- Carries three finger modules, 120° apart, under a gripper's central stem.
- Datum: stem axis and the plate's underside.
- Each module's flat top is 27 mm wide. It reaches from 15 mm inside its screw line to 7 mm outside it.
- Two M4 × 12 screws, 13 mm apart, hold each module from above, with 7 mm heads and 9 × 0.8 mm washers. Their nuts end 5.2 mm below the datum.
- The screw line must be adjustable from 24 to 47 mm radius, and the module must swivel a little.
- An operator sets all three radii alike by eye.
- Stem: 9.97 mm end, 9 mm long, entering from above to 1 mm above the datum. A 4 × 26 mm spring pin crosses it 5.5 mm above the datum.
- Load: 100 N on a module, 45 mm below.
- 600 a year.

A full disc would carry metal between the modules that does nothing, so this is a three-arm star, milled from 6061-T6. Arms are 27 mm wide like the modules, and 55 mm long because a module at full travel reaches 54 mm.

Each arm has two parallel slots, 4.5 mm wide. Separate slots let one screw move against the other, which gives the swivel; the slot ends stop the slide.

The screws fix the thickness under their washers: 12 − 0.8 − 5.2 = 6 mm. The stem's 9 mm socket wants a 10 mm plate, so each slot lies in a tray 4 mm deep. Heads then stand only 0.8 mm proud. A 3.4 mm rib remains between the trays. It carries ten vee ticks at 2.5 mm, the setting scale.

The pin hole enters from the hollow between two arms, where the way to the stem is shortest. It ends blind, 1 mm past the pin.

CAD program (build123d, mm):

```python
"""Star plate."""

from math import cos, radians, sin, tan
from build123d import *

MODULE_R = 24  # stem axis to the inner edge of a module's top, at the setting from which SLIDE_IN and SLIDE_OUT count
SLIDE_IN = 15
SLIDE_OUT = 8
M4 = 4
M4_CLEAR = 4.5
EDGE, LEAD_IN = 0.4, 0.3
STEM_D = 10
PLATE_SOCKET = 9
VENT_D = 4.5
PIN_D = 4
PIN_Z = 5.5
PIN_PAST = 9.5
PIN_CLEAR = 1
PLATE_T, ARM_W, ARM_END_R, ARM_ROOT_R = 10, 27, 5, 8
ARM_L = 55  # long enough for these modules
SLOT_PITCH, TRAY_W = 13, 9.6
TRAY_DEPTH = 4
TICK_PITCH, TICK_COUNT, TICK_FIRST, TICK_DEPTH = 2.5, 10, 24, 0.3  # setting scale on the rib, read at both screws
TSLOT_X = 15
SCREW_R = MODULE_R + TSLOT_X
SLOT_FROM, SLOT_TO = SCREW_R - SLIDE_IN, SCREW_R + SLIDE_OUT
ARM_ROOT = ARM_W / 2 / tan(radians(60))
HOLLOW_R = 2 * ARM_ROOT + ARM_ROOT_R * (1 / sin(radians(60)) - 1)
PLATE_OUTLINE = [
    (x * cos(radians(a)) - y * sin(radians(a)), x * sin(radians(a)) + y * cos(radians(a)), r)
    for a in (0, 120, 240)
    for x, y, r in ((ARM_L, -ARM_W / 2, ARM_END_R), (ARM_L, ARM_W / 2, ARM_END_R), (ARM_ROOT, ARM_W / 2, ARM_ROOT_R))
]


def rounded_outline(corners, plane=Plane.XY):
    """A face through corners (x, y, radius)."""
    face = Face(Wire.make_polygon([(x, y, 0) for x, y, _ in corners]))
    if face.normal_at().Z < 0:
        face = -face
    for x, y, r in corners:
        if r:
            face = face.fillet_2d(r, [face.vertices().sort_by_distance((x, y, 0))[0]])
    return plane * face


with BuildPart() as plate:
    extrude(rounded_outline(PLATE_OUTLINE), PLATE_T)
    chamfer(plate.edges().group_by(Axis.Z)[-1] + plate.edges().group_by(Axis.Z)[0], EDGE)
    for long, wide, deep in ((TRAY_W, TRAY_W, TRAY_DEPTH), (M4, M4_CLEAR, PLATE_T)):
        with BuildSketch(Plane.XY.offset(PLATE_T)):
            with PolarLocations((SLOT_FROM + SLOT_TO) / 2, 3), GridLocations(0, SLOT_PITCH, 1, 2):
                SlotOverall(SLOT_TO - SLOT_FROM + long, wide)
        extrude(amount=-deep, mode=Mode.SUBTRACT)
    with Locations((0, 0, PLATE_T)):
        CounterSinkHole(STEM_D / 2, STEM_D / 2 + LEAD_IN, PLATE_SOCKET, 90)
        Hole(VENT_D / 2)
    # The spring pin enters from the hollow opposite the first arm
    with Locations(Plane((-HOLLOW_R, 0, PIN_Z), z_dir=(-1, 0, 0))):
        CounterSinkHole(PIN_D / 2, PIN_D / 2 + LEAD_IN, HOLLOW_R + PIN_PAST + PIN_CLEAR, 90)
    # Vee ticks across the rib of each arm
    with Locations((0, 0, PLATE_T)), PolarLocations(0, 3):
        with Locations(*[(TICK_FIRST + k * TICK_PITCH, 0) for k in range(TICK_COUNT)]):
            Box(TICK_DEPTH * 2**0.5, SLOT_PITCH, TICK_DEPTH * 2**0.5, rotation=(0, 45, 0), mode=Mode.SUBTRACT)

result = plate.part
```
